A solar panel, 54 mm square and about 12 g, has to be fixed to the sloping upper edges of two plywood sides of a toy car. The edges are 3 mm wide, laser-cut, and 38 mm apart between centres. The panel's back is flat, with two solder pads 16 mm down the slope from its middle, from which two leads 1.3 mm thick run off beside one of the edges; a tug on these leads must not reach the pads. A child makes the joint by hand, with no liquid glue. Each edge gets one piece, which makes 60,000 a year, for use in dry weather and full sun.

The edge is narrow and slightly uneven, so the joint should be soft and sticky on both faces. Double-sided foam, 1 mm thick, does that and needs no glue.

Each strip is 50 mm long, 2 mm short of the panel at each end, so it does not show. It is 10 mm wide, although the wood is only 3 mm. Laid centrally, it leaves 3.5 mm of sticky underside free on each side of the edge. The leads are pressed onto that free part, which takes a tug before it reaches the pads. The width also gives the panel 500 mm² of tape for each edge.

The strips are cut from the roll on a steel-rule die, which is cheap for a flat shape. The corners have 1 mm radii, so they are less likely to lift.

The part in CadQuery (millimetres):

```python
"""Panel tape."""

import cadquery as cq

TAPE_L, TAPE_W, TAPE_T, TAPE_R = 50, 10, 1, 1

result = (
    cq.Workplane("XY")
    .rect(TAPE_L, TAPE_W)
    .extrude(TAPE_T)
    .edges("|Z")
    .fillet(TAPE_R)
)
```
